The side covers of a printer are thin ABS shells that stand far off the frame. Near the top, each cover needs two firm points where it can be screwed to the frame's side wall from inside.

At each point, measured along the axis of a 5.5 mm hole in the 5 mm wall:

- the cover's inner face is 104.3 mm from the wall's outer face;
- that face leans 17° from square to the axis, in a different direction at each of the four points.

The part stays on the cover when the cover is taken off, and nothing may show outside. It carries its share of a cover of under 2 kg, at most 10 N across its end. Room temperature, somewhat warmer near the exhaust. Four per machine, 1,600 a year.

Nothing may show outside, and the part stays on the cover, so it is bonded there. ABS rod bonds to an ABS shell with solvent and expands with it.

The boss is a 20 mm rod, sawn square at one end and at 17° at the other. It is 104.2 mm long on its axis, 0.1 mm less than the space. Solvent fills no gap, so the boss is pressed against the cover while it bonds; the 0.1 mm then lies at the wall, and the thin cover gives that much when the screw is tightened. The slanted face gives about 330 mm² of bond.

The only thread, M5 and 14 mm deep, lies on the axis. The rod can therefore be turned until its slant matches the cover, and one part fits all four points. An M5 x 16 screw through the wall reaches 11 mm into it.

With 10 N across a length of 104 mm the rod sees only 1.3 MPa. Sawing and a tapping jig are all the tooling that the rod needs. Bonding takes one more jig: it holds a cover's two bosses by their threads, 240 mm apart and in line with the wall's holes, where an M5 screw has only 0.25 mm of play to each side, and presses them against the cover.

The part in build123d (millimetres):

```python
"""Shell boss."""

import math
from build123d import *

SKIN = 3.5
SCOOP_Z = 378
SCOOP_X = 362
SCOOP_R = 1055
SCOOP_SWEEP = 3700
BOSS_Y, BOSS_Z, BOSS_D = 120, 686, 20  # bosses bonded into a side cover, to either side of the middle of its scoop, the shallow hollow in its outside
X = Vector(1, 0, 0)
Z = Vector(0, 0, 1)
ON_END, HANGING = (Align.CENTER, Align.CENTER, Align.MIN), (Align.CENTER, Align.CENTER, Align.MAX)
PITCH = {2.5: 0.45, 3: 0.5, 4: 0.7, 5: 0.8, 6: 1, 12: 1}
PLATE = 5
WALL_X = 297
OUTER_X = WALL_X + PLATE


def at(origin, z=Z, x=None):
    return Location(Plane(origin, x_dir=x, z_dir=z))


def drill(d, depth, out, *spots, lead=0):
    """Holes from the face that looks along out; lead: a chamfer at the mouth."""
    with Locations(*(at(spot, out) for spot in spots)):
        Cylinder(d / 2, depth, align=HANGING, mode=Mode.SUBTRACT)
        if lead:
            Cone(d / 2, d / 2 + lead, lead, align=HANGING, mode=Mode.SUBTRACT)


def tap(d, depth, out, *spots, through=False):
    drill(d, depth, out, *spots)
    if not through:
        drill(round(d - PITCH[d], 2), depth + 2 * PITCH[d], out, *spots)


def scoop_inside(dy):
    """The right shell's inner face at a boss, dy from the scoop's middle: its x, and the way outward, square to it."""
    lean = math.asin((BOSS_Z - SCOOP_Z) / (SCOOP_R + SKIN))
    radius = SCOOP_SWEEP - SCOOP_R + (SCOOP_R + SKIN) * math.cos(lean)
    turn = math.asin(dy / radius)
    return SCOOP_X + SCOOP_SWEEP - radius * math.cos(turn), Vector(math.cos(lean) * math.cos(turn), -math.cos(lean) * math.sin(turn), -math.sin(lean))


BOSS_L, BOSS_MITRE = round(scoop_inside(BOSS_Y)[0] - OUTER_X - 0.1, 1), round(scoop_inside(BOSS_Y)[1].get_angle(X), 1)

with BuildPart() as boss:  # its mitred end is bonded into a side shell
    Cylinder(BOSS_D / 2, BOSS_L + BOSS_D, align=ON_END)
    split(bisect_by=Plane(Pos(0, 0, BOSS_L) * Rot(0, -BOSS_MITRE, 0)), keep=Keep.BOTTOM)
    tap(5, 14, -Z, (0, 0, 0))

result = boss.part
```
